Design a 22 L spray tank that also carries a drone's batteries. Datum: centre of its level support plane, x forward, z up.

- Supports: two 18 mm tubes fore and aft at y ±176, with M6 bolts at x ±64.
- Legs, 22 mm tubes: axes at (±231, ±211) at z 0 and (±186, ±176) at z 120.
- Ground at z -285; body fittings above z 225.
- Batteries: 194 by 136 by 91 mm together, 6.1 kg, on top, leaving sideways.
- M4 fixings: battery tray 160 by 108 mm, pump 50 by 70, flow meter 40, power socket 54, and 34.4 on each of two strap plates.
- Outlet: welded fitting for a 34 mm hole at the lowest point, 36 mm deep below it; keep 70 mm above ground.
- Cap: 100 by 5 mm thread; opening at least 70 mm, in front.

It is vented and holds crop chemicals. 300 a year, with little money for tools.

HDPE resists crop chemicals, and rotational moulding gives a seamless hollow from a cheap mould. I set the wall at 3 mm.

The batteries sink into a well, 202 by 144 mm at its floor, which leaves 4 mm all round. A gutter drains it to the rear. The upper half narrows from 384 mm wide to 306 at the top, because the legs close in there. Four recesses let the M6 bolts clamp a column only 21 mm high.

Sixteen hexagonal blind pockets take heat-set M4 inserts, and the melt closes behind each, so no screw reaches the liquid. The front slopes at 42° and gives pump and flow meter a flat seat.

The floor steps down to a sump at z -169, which keeps the outlet 80 mm above ground. The neck comes forward with an 80 mm mouth. A throat from roof to neck rises at 15°, so air escapes while filling.

The part in FreeCAD (millimetres):

```python
"""Tank."""

import FreeCAD as App
import Part
from FreeCAD import Vector
from math import cos, radians, sin, sqrt, tan

BRACE_Y = 176
TANK_WALL = 3
TANK_EDGE = 11
TANK_TOP = 120
TANK_BOTTOM = -138
TANK_UPPER_SIDE = [(175, 0), (175, 58), (156, TANK_TOP), (-152, TANK_TOP), (-178, 102), (-192, 45), (-192, 0)]
TANK_UPPER_END = [(192, 0), (192, 22), (153, TANK_TOP)]
SLOPE_ANGLE, SLOPE_FOOT_X, SLOPE_HEAD_X = 42, 58, 171
TANK_LOWER_SIDE = [(SLOPE_HEAD_X, 40), (SLOPE_HEAD_X, TANK_BOTTOM + (SLOPE_HEAD_X - SLOPE_FOOT_X) * tan(radians(SLOPE_ANGLE))), (SLOPE_FOOT_X, TANK_BOTTOM), (-45, TANK_BOTTOM), (-145, -72), (-178, 22), (-178, 40)]
TANK_LOWER_END = [(62, TANK_BOTTOM), (146, -72), (168, 20), (168, 40)]
WELL_X, WELL_SIZE, WELL_Z, WELL_DRAFT, WELL_CORNER, WELL_COVE = 15, (202, 144), 76, 3, 10, 5
GUTTER_Y, GUTTER_W = -36, 18  # drains the battery well to the rear
GROOVE_X, GROOVE_W, GROOVE_FLOOR, GROOVE_BACK = 64, 40, 21, (163, 136)
TANK_BOLT_HOLE, TANK_BLEND, TANK_LIP, TANK_COVE = 7, 3, 6, 1.5
NECK_D, NECK_ELBOW, NECK_LEAN, NECK_BEND_R, NECK_L = 96, (250, 105), 18, 60, 64
THROAT_W, THROAT_FROM, THROAT_RISE, THROAT_L = 56, (120, 87), 15, 114
NECK_MOUTH_D, NECK_THREAD_D, NECK_THREAD_PITCH, NECK_THREAD_Z = 80, 99.4, 5, -11
SUMP_D = 62
SUMP_Z = -169
SUMP_BOSS_D = 34
POCKET_L, BOSS_D, BOSS_L, BOSS_EDGE = 9, 13.9, 12.2, 4.6  # the pocket of an insert, and what the melt builds over it
INSERT_AF = 7
TRAY_SCREWS = [(WELL_X + x, y) for x in (-80, 80) for y in (-54, 54)]
STRAP_X = -32
ANCHOR_Y = 118
ANCHOR_SCREW_X = 17.2
PLUG_AT = (-122, 88)
PLUG_SCREW_X = 27
PUMP_ALONG = 131
PUMP_SCREWS = [(x, y) for x in (-48, 2) for y in (-35, 35)]
METER_AT = (95, 85)
METER_SCREW_Y = 20


def shrunk(points, by):
    """A polygon with every side moved inward."""
    after = [*points[1:], points[0]]
    by *= 1 if sum(a[0] * b[1] - a[1] * b[0] for a, b in zip(points, after)) > 0 else -1
    corners = []
    for a, b, c in zip([points[-1], *points], points, after):
        u = Vector(b[0] - a[0], b[1] - a[1], 0).normalize()
        v = Vector(c[0] - b[0], c[1] - b[1], 0).normalize()
        shift = Vector(-u.y - v.y, u.x + v.x, 0) * (by / (1 + u.dot(v)))
        corners.append((b[0] + shift.x, b[1] + shift.y))
    return corners


def both_sides(half):
    return [*half, *[(-x, y) for x, y in reversed(half)]]


def outline(points):
    return Part.Face(Part.makePolygon([*points, points[0]]))


def rod(d, start, end):
    start, end = Vector(*start), Vector(*end)
    return Part.makeCylinder(d / 2, (end - start).Length, start, end - start)


def frame(origin, x_dir, z_dir):
    return App.Placement(origin, App.Rotation(x_dir, z_dir.cross(x_dir), z_dir, "ZXY"))


def pos(x, y, z=0):
    return App.Placement(Vector(x, y, z), App.Rotation())


def placed(shape, place):
    return shape.transformed(place.toMatrix())


def cleaned(shape):
    """The shape with its split faces and edges joined, tori and cones too."""
    unify = Part.ShapeUpgrade.UnifySameDomain(shape, True, True, True)
    unify.allowInternalEdges(False)
    unify.build()
    return unify.shape()


def lowest_edges(shape):
    low = min(e.CenterOfMass.z for e in shape.Edges)
    return [e for e in shape.Edges if e.CenterOfMass.z < low + 1e-4]


SLOPE_WAY = Vector(cos(radians(SLOPE_ANGLE)), 0, sin(radians(SLOPE_ANGLE)))
SLOPE = frame(Vector(SLOPE_FOOT_X, 0, TANK_BOTTOM), SLOPE_WAY, Vector(sin(radians(SLOPE_ANGLE)), 0, -cos(radians(SLOPE_ANGLE))))
NECK_WAY = Vector(sin(radians(NECK_LEAN)), 0, cos(radians(NECK_LEAN)))
NECK_BEND = Vector(NECK_ELBOW[0], 0, NECK_ELBOW[1])
NECK_ROOT = NECK_BEND - SLOPE_WAY * 165
MOUTH = frame(NECK_BEND + NECK_WAY * NECK_L, Vector(NECK_WAY.z, 0, -NECK_WAY.x), NECK_WAY)
TANK_BOLTS = [(x, y) for y in (BRACE_Y, -BRACE_Y) for x in (GROOVE_X, -GROOVE_X)]
ANCHOR_SCREWS = [(STRAP_X + x, y) for y in (ANCHOR_Y, -ANCHOR_Y) for x in (-ANCHOR_SCREW_X, ANCHOR_SCREW_X)]
PLUG_SCREWS = [(PLUG_AT[0], PLUG_AT[1] + y) for y in (-PLUG_SCREW_X, PLUG_SCREW_X)]
TANK_INSERTS = [*[SLOPE * pos(PUMP_ALONG + x, y) for x, y in PUMP_SCREWS],
                *[SLOPE * pos(METER_AT[0], METER_AT[1] + y) for y in (-METER_SCREW_Y, METER_SCREW_Y)],
                *[pos(x, y, WELL_Z) for x, y in TRAY_SCREWS],
                *[pos(x, y, TANK_TOP) for x, y in ANCHOR_SCREWS + PLUG_SCREWS]]


def crossed(side, end):
    """What a side outline and an end outline have in common."""
    along = outline([Vector(x, -300, z) for x, z in side]).extrude(Vector(0, 600, 0))
    across = outline([Vector(-300, y, z) for y, z in end]).extrude(Vector(600, 0, 0))
    return along.common(across).Solids[0]


def rounded_block(side, end, edge, inset):
    """What a side outline and an end outline have in common, with round edges, so much inside its faces."""
    block = crossed(shrunk(side, edge), shrunk(end, edge))
    return Part.makeSolid(block.makeOffsetShape(edge - inset, 1e-4, inter=True))


def hollow_block(side, end, corner, floor, grow):
    """The same for a recess, with a radius in its corners and a smaller one at its floor, so much outside its faces."""
    block = crossed(shrunk(side, -grow), shrunk(end, -grow))
    upright = [e for e in block.Edges if abs(e.Vertexes[0].Z - e.Vertexes[-1].Z) > 0.5 * e.Length]
    block = block.makeFillet(corner + grow, upright)
    return block.makeFillet(floor + grow, lowest_edges(block))


def helix_ridge(section, z, turns):
    """A section of (radius, height over z) corners, swept right-handed in one piece."""
    path = Part.makeHelix(NECK_THREAD_PITCH, turns * NECK_THREAD_PITCH, section[0][0]).translated(Vector(0, 0, z))
    profile = outline([Vector(r, 0, z + h) for r, h in section]).OuterWire
    return Part.Wire(path.Edges).makePipeShell([profile], True, True)


def neck_body(inset, beyond):
    half_turn = radians(90 - NECK_LEAN - SLOPE_ANGLE) / 2
    reach = NECK_BEND_R * tan(half_turn)
    start, end = NECK_BEND - SLOPE_WAY * reach, NECK_BEND + NECK_WAY * reach
    middle = NECK_BEND + (NECK_WAY - SLOPE_WAY).normalize() * (NECK_BEND_R / cos(half_turn) - NECK_BEND_R)
    path = Part.Wire([Part.LineSegment(NECK_ROOT, start).toShape(),
                      Part.Arc(start, middle, end).toShape(),
                      Part.LineSegment(end, MOUTH.Base + NECK_WAY * beyond).toShape()])
    circle = Part.Wire([Part.makeCircle(NECK_D / 2 - inset)])
    profile = placed(circle, frame(NECK_ROOT, Vector(0, 1, 0), SLOPE_WAY))
    return path.makePipeShell([profile], True, False)


def throat_body(inset):
    """It joins the neck to the roof and rises toward the mouth, so that no air is trapped."""
    r, low = THROAT_W / 2 - inset, -THROAT_W / 2
    slot = Part.Wire([Part.Arc(Vector(r, 0, 0), Vector(0, r, 0), Vector(-r, 0, 0)).toShape(),
                      Part.LineSegment(Vector(-r, 0, 0), Vector(-r, low, 0)).toShape(),
                      Part.Arc(Vector(-r, low, 0), Vector(0, low - r, 0), Vector(r, low, 0)).toShape(),
                      Part.LineSegment(Vector(r, low, 0), Vector(r, 0, 0)).toShape()])
    throat = Part.Face(slot).extrude(Vector(0, 0, THROAT_L))
    way = Vector(cos(radians(THROAT_RISE)), 0, sin(radians(THROAT_RISE)))
    return placed(throat, frame(Vector(THROAT_FROM[0], 0, THROAT_FROM[1]), Vector(0, 1, 0), way))


def sump_body(inset):
    low, high = shrunk(both_sides([(SUMP_D / 2 - 2, SUMP_Z), (SUMP_D / 2 + 1, TANK_BOTTOM + 20)]), inset)[:2]
    sump = Part.makeCone(low[0], high[0], high[1] - low[1], Vector(0, 0, low[1]))
    return sump.makeFillet(8 - inset, lowest_edges(sump))


def well_outline(grow, z):
    """The plan of the battery well and its gutter, so much outside its sides."""
    front, rear, side = WELL_X + WELL_SIZE[0] / 2, WELL_X - WELL_SIZE[0] / 2, WELL_SIZE[1] / 2
    end, left, right = WELL_X - 260, GUTTER_Y + GUTTER_W / 2, GUTTER_Y - GUTTER_W / 2
    points = shrunk([(front, -side), (front, side), (rear, side), (rear, left),
                     (end, left), (end, right), (rear, right), (rear, -side)], -grow)
    outer, inner = WELL_CORNER + grow, WELL_CORNER - grow
    radii = [outer, outer, outer, inner, 0, 0, inner, outer]
    points = [Vector(x, y, z) for x, y in points]
    corners = []
    for a, b, c, r in zip([points[-1], *points], points, [*points[1:], points[0]], radii):
        u, v = (b - a).normalize(), (c - b).normalize()
        corners.append((b - u * r, b + (v - u) * (r * (1 - 1 / sqrt(2))), b + v * r, r))
    edges = []
    for corner, following in zip(corners, [*corners[1:], corners[0]]):
        if corner[3]:
            edges.append(Part.Arc(*corner[:3]).toShape())
        edges.append(Part.LineSegment(corner[2], following[0]).toShape())
    return Part.Wire(edges)


def well_body(grow):
    """The battery well and its gutter, so much outside their faces."""
    draft = tan(radians(WELL_DRAFT))
    height = TANK_TOP - WELL_Z + 20
    foot = grow * (1 - draft)
    well = Part.makeLoft([well_outline(foot, WELL_Z - grow), well_outline(foot + height * draft, WELL_Z - grow + height)], True, True)
    return well.makeFillet(WELL_COVE + grow, [e for e in lowest_edges(well) if e.CenterOfMass.x > -WELL_SIZE[0]])


def insert_room(length):
    """The hexagon of an insert, under its face."""
    r = INSERT_AF / 2 / cos(radians(30))
    hexagon = outline([Vector(r * cos(radians(60 * k)), r * sin(radians(60 * k)), 0) for k in range(6)])
    return hexagon.extrude(Vector(0, 0, -length))


def insert_bosses():
    boss = Part.makeCylinder(BOSS_D / 2, BOSS_L, Vector(0, 0, -BOSS_L))
    boss = boss.makeFillet(BOSS_EDGE, lowest_edges(boss))
    return [placed(boss, place) for place in TANK_INSERTS]


def insert_rooms():
    pocket = insert_room(POCKET_L)
    return [placed(pocket, place) for place in TANK_INSERTS]


def creases(part, beside):
    """The edges at which faces meet at an angle, but for the circles about some points."""
    found = []
    for edge in part.Edges:
        if edge.Length <= 0.01:
            continue
        curve = edge.Curve
        if isinstance(curve, Part.Circle) and any((curve.Center - p).Length < 2 * TANK_WALL for p in beside):
            continue
        middle = edge.valueAt(edge.getParameterByLength(edge.Length / 2))
        normals = [face.normalAt(*face.Surface.parameter(middle)) for face in part.ancestorsOfType(edge, Part.Face)]
        if normals[0].getAngle(normals[-1]) > radians(2):
            found.append(edge)
    return found


def tank_body(inset):
    """The tank's filled shape, so much inside its outer face."""
    well, high = well_body(inset), TANK_TOP + 30
    back = GROOVE_BACK[0] + (GROOVE_BACK[1] - GROOVE_BACK[0]) * (high - GROOVE_FLOOR) / (TANK_TOP - GROOVE_FLOOR)
    groove = hollow_block(both_sides([(GROOVE_W / 2 - 2, GROOVE_FLOOR), (GROOVE_W / 2 + 3, high)]), [(GROOVE_BACK[0], GROOVE_FLOOR), (230, GROOVE_FLOOR), (230, high), (back, high)], 8, 4, inset)
    upper = rounded_block(TANK_UPPER_SIDE, both_sides(TANK_UPPER_END), TANK_EDGE, inset)
    lower = rounded_block(TANK_LOWER_SIDE, both_sides(TANK_LOWER_END), TANK_EDGE, inset)
    ends = (MOUTH.Base,)

    body = upper
    for part in (lower, neck_body(inset, -inset), throat_body(inset), sump_body(inset)):
        body = cleaned(body.fuse(part))
    body = cleaned(body.makeFillet(TANK_BLEND + inset, creases(body, ends)))
    body = cleaned(body.cut(well))
    grooves = [placed(groove, App.Placement(Vector(x, 0, 0), App.Rotation(Vector(0, 0, 1), 0 if y > 0 else 180))) for x, y in TANK_BOLTS]
    body = cleaned(body.cut(grooves))
    body = cleaned(body.makeFillet(TANK_LIP - inset, creases(body, ends)))
    body = cleaned(body.cut([rod(TANK_BOLT_HOLE + 2 * inset, (x, y, -10), (x, y, GROOVE_FLOOR + 10)) for x, y in TANK_BOLTS]))
    if inset:
        body = cleaned(body.cut(insert_bosses()))
        return cleaned(body.makeFillet(TANK_COVE, creases(body, ())))
    crest, root = NECK_THREAD_D / 2, NECK_D / 2 - 0.3
    ridge = placed(helix_ridge([(crest, -0.8), (crest, 0.8), (root, 1.4), (root, -1.4)], NECK_THREAD_Z, 1.25), MOUTH)
    return cleaned(body.fuse(ridge))


def tank_moulding():
    """No screw pierces its wall: pins stand in the mould, and the melt closes over each in a blind pocket."""
    outside, inside, rooms = tank_body(0), tank_body(TANK_WALL), insert_rooms()
    tank = cleaned(outside.cut(inside))
    return cleaned(tank.cut(rooms))


tank = tank_moulding()
tank = cleaned(tank.cut(rod(NECK_MOUTH_D, MOUTH.Base - NECK_WAY * 6, MOUTH.Base + NECK_WAY)))
tank = cleaned(tank.cut(rod(SUMP_BOSS_D, (0, 0, SUMP_Z), (0, 0, TANK_BOTTOM))))

result = tank
Part.show(result)
```
